The front shell of a toy robot's left forearm closes against a rear shell in the plane of the elbow axis; distances are from that axis. The upper arm enters from above, 14.6 mm wide and 7 mm deep, and ends 8.5 mm below the axis. Its 4.4 mm trunnions reach 10.4 mm to each side, with 5 mm rubber rings of 1 mm cord at 8.8 mm that must be squeezed for friction. The elbow bends forward from 0 to 60° and must stop at both ends against a 0.45 N·m twist. The fist's wrist, 14 × 9 mm, leaves 39 mm below, with an 18 mm flange from 36.6 to 37.7 mm. Two 2.2 mm tapping screws come from behind on the centre line, 16 and 32.8 mm down, through bosses that seat 4 mm ahead of the seam. The maker doesn't paint.

With no paint, the armour has to show as relief, so bolts, bands and claws are moulded into a barrel-shaped ABS shell, 34 mm across at the cuff, with 1 mm walls.

The opening for the upper arm sets the bend. It runs 13.2 mm forward of the elbow axis, where its edge meets the arm at 60°. There the twist is 450 / 13.3 = 34 N. For the straight position a rib 12 mm wide stands in front of the upper arm's heel, about 7 mm below the axis. Even if it takes the whole twist, 64 N on 11.4 mm² is under 6 MPa.

Half bores of 2.3 mm radius hold the trunnions and squeeze the rubber rings by 20%. At the wrist the end wall and two ribs trap the fist's flange, so the fist needs no fastener.

Two screw posts begin 4 mm ahead of the seam and enter the rear shell's bosses, which also lines up the halves.

The part in build123d (millimetres):

```python
"""Forearm front left."""

import math
from functools import cache
from build123d import *

def both(half):
    """An outline from its half at +x."""
    return [*half, *((-x, *rest) for x, *rest in reversed(half) if x)]


def rect(x0, x1, y0, y1, r=0):
    return [(x0, y0, r), (x1, y0, r), (x1, y1, r), (x0, y1, r)]


def spot(distance, angle, x=0, y=0):
    return x + distance * math.cos(math.radians(angle)), y + distance * math.sin(math.radians(angle))


def hexagon(x, y, across_corners, turn=0):
    return [spot(across_corners / 2, turn + 60 * k, x, y) for k in range(6)]


def slope(angle):
    return math.tan(math.radians(angle))


thin_wall = 1
rib = 0.95
draft, shut_draft, rib_draft = 1, 2.5, 0.6
reach = 46  # ribs and bosses run this far from the parting, and end in the wall
engrave, blend = 0.3, 0.5
play = 0.1
lead = 0.3  # lead-in chamfers
pilot_d = 1.7
post_d = 4.3
elbow_half = 7.3
elbow_r = 3.5
trunnion_r = 2.2
trunnion_length = 3.1
heel, heel_stop_half = 8.5, 6  # the upper arm runs past the elbow, and meets a rib when the arm is straight
cuff_top, cuff_r, barrel_r, wrist_y = 3.5, 17, 14.3, -39
barrel_profile = [(0, cuff_top + 1.5), (cuff_r, cuff_top - 0.3, 0.8), (cuff_r, -8.3, 0.8), (barrel_r, -10.5), (barrel_r, -32), (0, -32)]
barrel_band = both([(15, -9), (15, -14.3), (6.5, -14.3), (4.3, -11.9)])
barrel_flute = rect(0.5, 1.6, -17.8, -12.6, 0.5)
wristband = dict(
    front=[(-17.5, -36.3), (-13.5, wrist_y), (18, wrist_y), (18, -26.5), (-17.5, -26.5)],
    plan=[(-16.8, 0), (-16.8, 16.8, 16.8), (17, 16.8, 12), (17.3, 0)],
    side=[(wrist_y, 11.5), (-35.8, 17.2), (-26, 17.2)],
    lean=shut_draft,
)
side_block = dict(front=[(9, -30), (17, -30), (19.3, -26.5, 1), (19.3, -11, 1.5), (9, -11)], plan=[(9, 9), (16.5, 8, 1), (19.5, 5.5)])
side_slot = rect(15, 18, -25, -13, 1.2)
slot_backing = rect(14.2, 18.8, -25.8, -11.5)  # the wall is thicker behind the slot, up into the block's top
bolt_plate, bolt_x, bolt_y, bolt_size = rect(-7.5, 7.5, -6.2, 0.5, 0.8), 4.1, -2.8, 5.6
bolt_bridge = rect(-2.5, 2.5, -3.9, -1.7)
cuff_pad, wrist_pad = [(10.7, -4.2), (19, -5.5), (19, -0.3), (10.7, -0.8)], [(-9.5, -33.5), (-19, -34.3), (-19, -29), (-9.5, -29.5)]
claw = [(-3, -0.3), (5, -1.1), (12.5, -1.1), (15.2, -0.4), (15.2, 0.4), (12.5, 1.1), (5, 1.1), (-3, 0.3)]
claw_rows, claw_beads = (-29.3, -33.8), (6.5, 8.2, 9.9, 11.6)
forearm_screws, forearm_joint = [(0, -16, 14), (0, -32.8, 16.5)], 4
wrist_half = 7
wrist_z = 4.5
wrist_flange = 2
wrist_rib = 5
elbow_bend = 60


def outline(points, inset=0):
    """A face through corners (x, y) or (x, y, radius), with every edge moved inward by inset."""
    corners = [Vector(p[0], p[1]) for p in points]
    around = list(zip(corners[-1:] + corners, corners, corners[1:] + corners[:1]))
    if sum(a.cross(b).Z for a, b, _ in around) < 0:
        return outline(points[::-1], inset)
    turns = []
    for (a, b, c), point in zip(around, points):
        into, out = (b - a).normalized(), (c - b).normalized()
        inward = Vector(0, 0, 1).cross(into + out)
        corner = b + inward * (inset / (1 + into.dot(out)))
        bend = math.atan2(into.cross(out).Z, into.dot(out))
        r = max(point[2] - inset * math.copysign(1, bend), 0) if point[2:] and point[2] else 0
        leg, rise = r * math.tan(abs(bend) / 2), r / math.cos(bend / 2) - r
        turns.append((corner - into * leg, corner + inward.normalized() * math.copysign(rise, bend), corner + out * leg))
    edges = []
    for (start, middle, end), following in zip(turns, turns[1:] + turns[:1]):
        if (end - start).length > 1e-6:
            edges.append(Edge.make_three_point_arc(start, middle, end))
        if (following[0] - end).length > 1e-6:
            edges.append(Edge.make_line(end, following[0]))
    return Face(Wire(edges))


def prism(points, z0, z1, lean=0, inset=0):
    """The outline at z0, drawn to z1; it narrows on the way by the angle lean, or widens if that is negative."""
    if lean < 0:
        return prism(points, z1, z0, -lean, inset + abs(z1 - z0) * slope(lean))
    with BuildPart() as drawn:
        extrude(outline(points, inset), amount=abs(z1 - z0), taper=lean)
    return (drawn.part if z1 > z0 else drawn.part.mirror(Plane.XY)).moved(Pos(0, 0, z0))


def rod(x, y, z0, z1, d, lean=0):
    """A round feature along z, d across at z0."""
    start, length = Plane((x, y, z0), z_dir=(0, 0, z1 - z0)), abs(z1 - z0)
    return Solid.make_cone(d / 2, d / 2 - length * slope(lean), length, start) if lean else Solid.make_cylinder(d / 2, length, start)


def upright(profile):
    """A body of revolution about z from its outline (radius, z)."""
    with BuildPart() as body:
        revolve(Plane.XZ * outline(profile), Axis.Z)
    return body.part


def closed(contour):
    """A side or plan contour, run on past both ends and closed behind the parting plane."""
    first, last = (Vector(a[:2]) + (Vector(a[:2]) - Vector(b[:2])).normalized() * 1.5 for a, b in (contour[:2], contour[:-3:-1]))
    return [(first.X, -5), (first.X, first.Y), *contour[1:-1], (last.X, last.Y), (last.X, -5)]


def block(views, inset=0):
    """A block of armour: its front view drawn out with draft, trimmed to its side and plan views."""
    contours = [(plane, views[name]) for name, plane in (("side", Plane.YZ), ("plan", Plane.XZ)) if name in views]
    depth = min(max(p[1] for p in contour) for _, contour in contours) + 2
    with BuildPart() as body:
        extrude(outline(views["front"], inset), amount=depth, taper=views.get("lean", draft))
        for plane, contour in contours:
            extrude(plane.offset(-200) * outline(closed(contour), inset), amount=400, dir=plane.z_dir, mode=Mode.INTERSECT)
        if not inset and not views.get("sharp"):
            fillet(body.edges().filter_by_position(Axis.Z, 0.1, reach), blend)
    return body.part


def paired(*features):
    """Features and their mirror images across the middle."""
    return [*features, *(feature.mirror(Plane.YZ) for feature in features)]


def raised(points, z, crown):
    """Relief with this outline at depth z, whose top follows the body crown."""
    return prism(points, 0, z + 4, rib_draft, -z * slope(rib_draft)) & crown


def sunk(points, floor):
    """A recess with this outline, down to the body floor."""
    return prism(points, 1, reach, -rib_draft, 0.1) - floor


def web(x0, x1, y0, y1, z0):
    """An inner rib from its edge at z0 to the wall."""
    return prism(rect(x0, x1, y0, y1), z0, reach, -rib_draft)


def post(x, y, z0, d=post_d):
    return rod(x, y, z0, reach, d, -rib_draft)


def pilot(x, y, z0, z1):
    r = pilot_d / 2
    return upright([(0, z0), (r + lead, z0), (r, z0 + lead), (r - (z1 - z0) * slope(rib_draft), z1), (0, z1)]).moved(Pos(x, y))


def across(x0, x1, y, d, z=0):
    """A cylinder along x."""
    return Solid.make_cylinder(d / 2, x1 - x0, Plane((x0, y, z), z_dir=(1, 0, 0)))


def along(y0, y1, x, d, z=0):
    """A cylinder along y."""
    return Solid.make_cylinder(d / 2, y1 - y0, Plane((x, y0, z), z_dir=(0, 1, 0)))


def barrel(inset=0):
    profile = [(-3, barrel_profile[0][1]), *barrel_profile, (-3, barrel_profile[-1][1])]
    with BuildPart() as body:
        revolve(outline(profile, inset) & outline(rect(0, 30, -50, 20)), Axis.Y, -180)
    return body.part


@cache
def forearm_skin():
    with BuildPart() as skin:
        add([barrel(), block(wristband), block(side_block)])
        crown = barrel(-0.5)
        add([raised(barrel_band, 12, along(wrist_y, 0, 0, 2 * (barrel_r + engrave))), *paired(raised(cuff_pad, 8, crown))])
        add(raised(wrist_pad, 8, block(wristband, -0.5)))
        add(sunk(side_slot, block(side_block, engrave / 2)), mode=Mode.SUBTRACT)
    return skin.part


@cache
def forearm_front_skin():
    with BuildPart() as skin:
        add([forearm_skin(), raised(bolt_plate, cuff_r, barrel(-0.4))])
        add([raised(bolt_bridge, cuff_r, barrel(-0.7)), *paired(raised(barrel_flute, barrel_r, barrel(-engrave)))])
        add(paired(raised(hexagon(bolt_x, bolt_y, bolt_size), cuff_r, barrel(-1))))
        add([raised([(x, y + row) for x, y in claw], cuff_r, block(wristband, -0.7)) for row in claw_rows])
        add([raised(rect(x - 0.5, x + 0.5, row - 1.4, row + 1.4), cuff_r, block(wristband, -1.1)) for row in claw_rows for x in claw_beads])
    return skin.part


def forearm_room(opening):
    """The hollow, with the trunnions' seats and the openings for the upper arm and the fist."""
    x0, beside_flange = elbow_half + 0.2, wrist_half + wrist_flange + 0.2
    with BuildPart() as room:
        add([barrel(thin_wall), block(wristband, thin_wall), block(side_block, thin_wall)])
        add(prism(slot_backing, 3, reach, -draft) - block(side_block, thin_wall + 0.25), mode=Mode.SUBTRACT)
        add(paired(
            web(x0, x0 + 2.3, -trunnion_r - thin_wall, cuff_top, 0),
            web(beside_flange, beside_flange + rib, wrist_y, wrist_y + wrist_rib, 0),
        ), mode=Mode.SUBTRACT)
        add(across(-x0 - trunnion_length, x0 + trunnion_length, 0, 2 * (trunnion_r + play)) & prism(rect(-20, 20, -5, 5), 0, 5))
        add([
            prism(rect(-x0, x0, 0, cuff_top + 2), 0, opening, rib_draft),
            prism(rect(-wrist_half - play, wrist_half + play, wrist_y - 1, wrist_y + 3), 0, wrist_z + play, rib_draft),
        ])
    return room.part


bend = math.radians(elbow_bend)
opening = elbow_r / math.cos(bend) + (cuff_top + play) * math.tan(bend)
with BuildPart() as room:
    add(forearm_room(opening))
    add([post(x, y, forearm_joint) for x, y, _ in forearm_screws], mode=Mode.SUBTRACT)
    add(web(-heel_stop_half, heel_stop_half, 1 - heel, 1 - heel + rib, elbow_r), mode=Mode.SUBTRACT)
with BuildPart() as half:
    add(forearm_front_skin())
    add([room.part, *(pilot(x, y, forearm_joint, depth - 1.3) for x, y, depth in forearm_screws)], mode=Mode.SUBTRACT)

result = half.part
```
